This is the hot plate of a hand-operated transfer press. Positions are from the middle of its face, heights above the face.

- Face 400 x 500 mm, flat, even in heat, and transfers must not stick to it.
- Runs at up to 220 °C. Heater: a tubular element, 8 mm in diameter, 2.2 kW at 230 V, bent to order, with both terminals at the rear.
- Pressure on the face: up to 59 kPa (11.8 kN). It is taken by a bracket on four M6 bolts at ±43 mm across and ±30 mm along, with 16 mm washers seated at a height of 28 mm.
- A cover stands on four M4 studs at ±188 and ±212 mm, on sleeves that also start at 28 mm. Its underside is at 38 mm, with insulation below it.
- It also carries an M6 screw-in sensor, a cut-out on two M3 screws 24 mm apart, and an M4 earth screw.
- 400 a year.

Even heat calls for close contact between element and plate, so I cast the plate round the element, in A356 in a gravity die. Pins on the sheath hold the element in place in the die.

The element makes eight runs, 48 mm apart, with its axis 8.5 mm above the face. That leaves 4.5 mm of metal below the sheath; a ridge covers it by 3.5 mm above. The two ends rise and leave in a pocket at the rear, so the terminals stay out of the metal.

The floor is 9 mm, with a grid of ribs up to 28 mm. Two ribs thicken to 26 mm beside the bolts, where the bending is greatest: about 570 Nm / 14,900 mm³ = 38 MPa. That is high for a hot casting: after long service at 220 °C, A356 yields at only about 50 MPa, which leaves a margin of 1.3, and it creeps below that. Before the die is made, the other three lengthwise ribs inside the rim should thicken to 26 mm too, over the same 250 mm: about 570 Nm / 22,000 mm³ = 26 MPa, half the yield. Crosswise the stress is as high, as the pocket at the rear interrupts one cross rib: between the bolts about 340 Nm / 8,900 mm³ = 38 MPa. So the two cross ribs that run through the bolts, at ±30 mm, should also thicken to 26 mm, over the middle 150 mm: about 340 Nm / 14,700 mm³ = 23 MPa.

Bosses take the bolts and studs. Pads at 18 mm, in one lane on the right, carry sensor, cut-out and earth screw. The pockets have 3° of draft. The face is milled and coated with 30 µm of PTFE.

CAD program (CadQuery, mm):

```python
"""Heated platen."""

import cadquery as cq

PLATEN_W, PLATEN_L, PLATEN_R = 400, 500, 8
HOT_T, HOT_RIB, HOT_RIB_H, HOT_RIBS_X, HOT_RIBS_Y = 9, 7, 28, (-144, -48, 0, 48, 144), (-180, -105, -30, 30, 105, 180)
ELEMENT_D, ELEMENT_Z, ELEMENT_PITCH, ELEMENT_TURN, ELEMENT_END = 8, 8.5, 48, 226, 165
CRANKED, COLD_Z, COLD_END, TAB_L = 30, 20.5, 18, 14  # the cold ends rise and leave the casting level, in a cored pocket
POCKET_W, POCKET_L = 86, 50
HANGER_D, HANGER_TOP, HANGER_ROWS = 3, 24, (-145, 68)  # pins on the sheath, by which the die holds the element
BACKBONE_L, BACKBONE_W, BACKBONE_X = 250, 26, HOT_RIBS_X[3]  # the two ribs under the yoke
LANE_X, SENSOR_Y, CUTOUT_Y, EARTH_Y, LANE_Z = 96, 0, 68, 150, 18  # pads for the electrics
COVER_STUDS = (376, 424)
YOKE_BOLTS = (86, 60)


def grid(size):
    return [(i * size[0] / 2, j * size[1] / 2) for i in (-1, 1) for j in (-1, 1)]


ELEMENT_ENDS = [(s * ELEMENT_PITCH / 2, ELEMENT_END) for s in (-1, 1)]
ELEMENT_RUNS = [(k + 0.5) * ELEMENT_PITCH for k in range(4)]
HOT_THREADS = [(grid(YOKE_BOLTS), 6, HOT_RIB_H, 18), (grid(COVER_STUDS), 4, HOT_RIB_H, 14), ([(LANE_X, SENSOR_Y)], 6, LANE_Z, 11),
               ([(LANE_X, EARTH_Y)], 4, LANE_Z, 10), ([(LANE_X, CUTOUT_Y + s * 12) for s in (-1, 1)], 3, LANE_Z, 8)]  # places, M, top, depth


def rounded_rect(width, length, radius):
    return cq.Sketch().rect(width, length).vertices().fillet(radius)


def pocket(width, length, x, y):
    """Drafted pocket with a rounded floor, sunk from the top of the ribs."""
    return (
        cq.Workplane("XY")
        .placeSketch(rounded_rect(width, length, 5))
        .extrude(HOT_RIB_H - HOT_T, taper=3)
        .faces(">Z").edges().fillet(2)
        .rotate((0, 0, 0), (1, 0, 0), 180)
        .translate((x, y, HOT_RIB_H))
    )


def element_path():
    """Eight runs; both ends lie side by side at the rear."""
    runs, back = ELEMENT_RUNS, ELEMENT_TURN - ELEMENT_PITCH / 2 - 4
    half = [(runs[0], ELEMENT_END - CRANKED - 2), (runs[0], -ELEMENT_TURN), (runs[1], -ELEMENT_TURN), (runs[1], back), (runs[2], back),
            (runs[2], -ELEMENT_TURN), (runs[3], -ELEMENT_TURN), (runs[3], ELEMENT_TURN)]
    points = [cq.Vector(x, y) for x, y in half + [(-x, y) for x, y in half[::-1]]]
    radius = ELEMENT_PITCH / 2 - 2
    path = cq.Workplane("XY", origin=(0, 0, ELEMENT_Z)).moveTo(points[0].x, points[0].y)
    for before, corner, after in zip(points, points[1:], points[2:]):
        start = corner + (before - corner).normalized() * radius
        end = corner + (after - corner).normalized() * radius
        path = path.lineTo(start.x, start.y).tangentArcPoint((end.x, end.y), relative=False)
    return path.lineTo(points[-1].x, points[-1].y).wire()


def swept(path, d):
    """Round rod along a path that starts parallel to Y."""
    start = path.val().startPoint().toTuple()
    return cq.Workplane("XZ", origin=start).circle(d / 2).sweep(path, transition="transformed")


def make_element():
    element = swept(element_path(), ELEMENT_D)
    for x, y in ELEMENT_ENDS:
        cold_end = (
            cq.Workplane("YZ", origin=(x, 0, 0))
            .moveTo(y + COLD_END, COLD_Z)
            .lineTo(y - 2, COLD_Z)
            .tangentArcPoint((y - 2 - CRANKED / 2, (ELEMENT_Z + COLD_Z) / 2), relative=False)
            .tangentArcPoint((y - 2 - CRANKED, ELEMENT_Z), relative=False)
            .wire()
        )
        element = element.union(swept(cold_end, ELEMENT_D))
        # ceramic beads and 6.3 tabs
        tip = cq.Workplane("XZ", origin=(x, y + COLD_END, COLD_Z))
        element = element.union(tip.circle(3.5).extrude(-4))
        tip = cq.Workplane("XZ", origin=(x, y + COLD_END, COLD_Z))
        element = element.union(tip.rect(6.3, 0.8).extrude(-TAB_L))
    hangers = (
        cq.Workplane("XY", origin=(0, 0, ELEMENT_Z))
        .pushPoints([(s * x, y) for s in (-1, 1) for x in ELEMENT_RUNS for y in HANGER_ROWS])
        .circle(HANGER_D / 2)
        .extrude(HANGER_TOP - ELEMENT_Z)
    )
    return element.union(hangers)


def heated_platen_casting(stock=0):
    """With the element's room still filled; stock lies on the pads that are faced."""
    platen = cq.Workplane("XY").placeSketch(rounded_rect(PLATEN_W, PLATEN_L, PLATEN_R)).extrude(HOT_RIB_H, taper=2)
    xs, ys = (-PLATEN_W / 2 + 2.5, *HOT_RIBS_X, PLATEN_W / 2 - 2.5), (-PLATEN_L / 2 + 2.5, *HOT_RIBS_Y, PLATEN_L / 2 - 2.5)
    for x0, x1 in zip(xs, xs[1:]):
        for y0, y1 in zip(ys, ys[1:]):
            platen = platen.cut(pocket(x1 - x0 - HOT_RIB + 1, y1 - y0 - HOT_RIB + 1, (x0 + x1) / 2, (y0 + y1) / 2))
    platen = platen.union(swept(element_path(), ELEMENT_D + 7))
    for places, length, width, top in [(grid(YOKE_BOLTS), 25, 25, HOT_RIB_H + stock), (grid(COVER_STUDS), 17, 17, HOT_RIB_H),
                                       ([(s * BACKBONE_X, 0) for s in (-1, 1)], BACKBONE_L, BACKBONE_W, HOT_RIB_H),
                                       ([(x, y - 14) for x, y in ELEMENT_ENDS], 52, 18, HOT_RIB_H),
                                       ([(LANE_X, SENSOR_Y), (LANE_X, EARTH_Y)], 16, 16, LANE_Z + stock), ([(LANE_X, CUTOUT_Y)], 40, 21, LANE_Z + stock)]:
        pads = cq.Workplane("XY", origin=(0, 0, HOT_T - 1)).pushPoints(places)
        pads = pads.slot2D(length, width, 90) if length > width else pads.circle(width / 2)
        platen = platen.union(pads.extrude(top - HOT_T + 1, taper=3))
    return platen.cut(pocket(POCKET_W, POCKET_L, 0, ELEMENT_END + POCKET_L / 2 - 1))


platen = heated_platen_casting().cut(make_element())
for places, m, top, depth in HOT_THREADS:
    holes = cq.Workplane("XY", origin=(0, 0, top)).pushPoints(places).circle(m / 2).extrude(-depth)
    platen = platen.cut(holes)

result = platen
```
